The turntable of a small wooden teaching arm has two discs, 90 mm across and 3 mm thick, and this part holds them apart at the rim. Measured up from the lower disc's underside, the discs lie at 0 to 3 mm and 13 to 16 mm; each has a radial notch, 3.1 mm wide and 10 mm deep from the rim. The lower disc runs 3 mm over a fixed board, so nothing may hang below it, and a 16 mm bush stands at the centre. A child fits the part by hand with wood glue, indoors; 40,000 are needed a year.

The part has to set a 10 mm gap and stay put while glue dries, so I make it a flat plate that stands upright in both notches. It is routed from 3 mm plywood, which suits the 3.1 mm notches.

Its foot is 10 mm wide and 3 mm high, so it fills the lower notch and ends level with the disc's underside. Above the foot the plate widens to 26 mm, and that step rests on the lower disc. A 3.1 mm slot, open toward the centre, takes the upper disc beyond its own notch. The clip therefore slides in from the rim and grips 16 mm of disc. The 10 mm of wood between step and slot is the spacer.

The plate ends 19 mm from the axis, well clear of the bush. A rounded lobe stands 9 mm over the upper disc and gives fingers something to push. The inside corners have reliefs of 0.8 mm radius, since the cutter is round.

CAD program (CadQuery, mm):

```python
"""Disc clip. Stands in the notches of both discs and holds them apart.

Drawn lying flat: x runs inward from the discs' rim, y up from the underside of the 9 mm board, so the lower disc's underside is at y = 12."""

import math
import cadquery as cq

PLY = 3
SLOT = 3.1  # glued slot for one ply; the cutter's offset is set to each batch of sheet
RELIEF = 0.8
TAB_R = 0.6  # lead-in on the corners of tabs
BASE_T = 9
DISC_LIFT = 3
DISC_GAP = 10
DISC_Z = (BASE_T + DISC_LIFT, BASE_T + DISC_LIFT + PLY + DISC_GAP)
CLIP_L, CLIP_NOTCH, CLIP_TOP = 26, 10, 37

low, seat = DISC_Z[0], DISC_Z[0] + PLY

clip = (
    cq.Workplane("XY")
    .polyline([(0, low), (CLIP_NOTCH, low), (CLIP_NOTCH, seat), (CLIP_L, seat), (CLIP_L, CLIP_TOP), (0, CLIP_TOP)])
    .close()
    .extrude(PLY)
)
for x, y, r in [(0, low, 1), (CLIP_NOTCH, low, TAB_R), (CLIP_L, seat, 2), (CLIP_L, CLIP_TOP, 6), (0, CLIP_TOP, 5)]:
    clip = clip.edges(cq.selectors.NearestToPointSelector((x, y, PLY / 2))).fillet(r)

slot = (
    cq.Workplane("XY", origin=(CLIP_NOTCH, DISC_Z[1], 0))
    .rect(CLIP_L, SLOT, centered=False)
    .extrude(PLY)
)

# The centre of a relief for each square inside corner
inset = 0.95 * RELIEF / math.sqrt(2)
reliefs = (
    cq.Workplane("XY")
    .pushPoints([
        (CLIP_NOTCH + inset, seat - inset),
        (CLIP_NOTCH + inset, DISC_Z[1] + inset),
        (CLIP_NOTCH + inset, DISC_Z[1] + SLOT - inset),
    ])
    .circle(RELIEF)
    .extrude(PLY)
)

result = clip.cut(slot).cut(reliefs)
```
